Inside a robot's gripper, a nut moves up and down and two cranks swing the fingers. The part between them is needed. The hand can roll round the nut, which does not turn.
- Nut: an 8.95 mm round end, with a shoulder screw below it. The shoulder is 6 mm across and 12 long, its head 10 mm. The part must swivel on it.
- Cranks: each ends in a round knuckle, 7 mm across and 10 thick. Through the stroke the knuckles' centres move between 9.5 and 12.6 mm from the nut's axis, one on each side.
- It travels in a channel 10.2 mm wide, in a room 38 mm long.
- Load: 440 N along the nut's axis, shared by the cranks.
- There is grease, but no room for bushes.
- 300 a year.

Steel turns in it and crank knuckles slide in it, with no bushes, so the material has to be a bearing in itself. Brass C360 is, and it mills quickly from flat bar.

The body is 29 mm long, 10 thick and 11.9 high. That leaves 0.2 mm in the channel and 0.1 mm of end play on the 12 mm shoulder. The eye is reamed to 6.05 mm.

The knuckles move in and out by 3 mm as the cranks swing, so each end has an open slot, 7.1 mm wide, instead of a hole. Its round end is centred 9 mm from the axis, just inside the knuckle's nearest position.

The prongs above and below are 2.4 mm thick. They are stressed most 8 mm from the axis, where the slot's round end leaves 2.54 mm. With 220 N acting 4.6 mm from there, the stress is 220 × 4.6 / 10.8 ≈ 94 MPa. Even annealed C360 yields only at about 124 MPa.

CAD program (FreeCAD, mm):

```python
"""Crosshead."""

import FreeCAD as App
import Part
from FreeCAD import Vector

LEAD_IN = 0.3


def pin_hole(at, along, d, depth):
    """Reamed, with a lead-in."""
    sink = round(d + 2 * LEAD_IN, 1)
    bore = Part.makeCylinder(d / 2, depth, at, along)
    return bore.fuse(Part.makeCone(sink / 2, 0, sink / 2, at, along))


END_PLAY = 0.1
SWIVEL = (6, 12, 5, 9.5, 10, 4.5)
LINK_T = 10
PIN_PLAY = 0.05
CROSSHEAD_HALF, CROSSHEAD_H, FORK_X, FORK_W = 14.5, SWIVEL[1] - END_PLAY, 9, 7.1  # it swings the cranks, and swivels under the nut so that rolling leaves the grip alone
CROSSHEAD_HOLES = [pin_hole(Vector(0, CROSSHEAD_H / 2, 0), Vector(0, -1, 0), SWIVEL[0] + PIN_PLAY, CROSSHEAD_H)]


def crosshead_outline(z):
    x, y, r = CROSSHEAD_HALF, CROSSHEAD_H / 2, FORK_W / 2
    top = Part.makePolygon([Vector(-FORK_X, r, z), Vector(-x, r, z), Vector(-x, y, z),
                            Vector(x, y, z), Vector(x, r, z), Vector(FORK_X, r, z)])
    right = Part.Arc(Vector(FORK_X, r, z), Vector(FORK_X - r, 0, z), Vector(FORK_X, -r, z)).toShape()
    bottom = Part.makePolygon([Vector(FORK_X, -r, z), Vector(x, -r, z), Vector(x, -y, z),
                               Vector(-x, -y, z), Vector(-x, -r, z), Vector(-FORK_X, -r, z)])
    left = Part.Arc(Vector(-FORK_X, -r, z), Vector(-FORK_X + r, 0, z), Vector(-FORK_X, r, z)).toShape()
    return Part.Face(Part.Wire(top.Edges + [right] + bottom.Edges + [left]))


crosshead = crosshead_outline(-LINK_T / 2).extrude(Vector(0, 0, LINK_T))
rims = [e for e in crosshead.Edges if abs(e.CenterOfMass.z) > LINK_T / 2 - 0.01]
crosshead = crosshead.makeChamfer(LEAD_IN, rims)
for hole in CROSSHEAD_HOLES:
    crosshead = crosshead.cut(hole)

result = crosshead
Part.show(result)
```
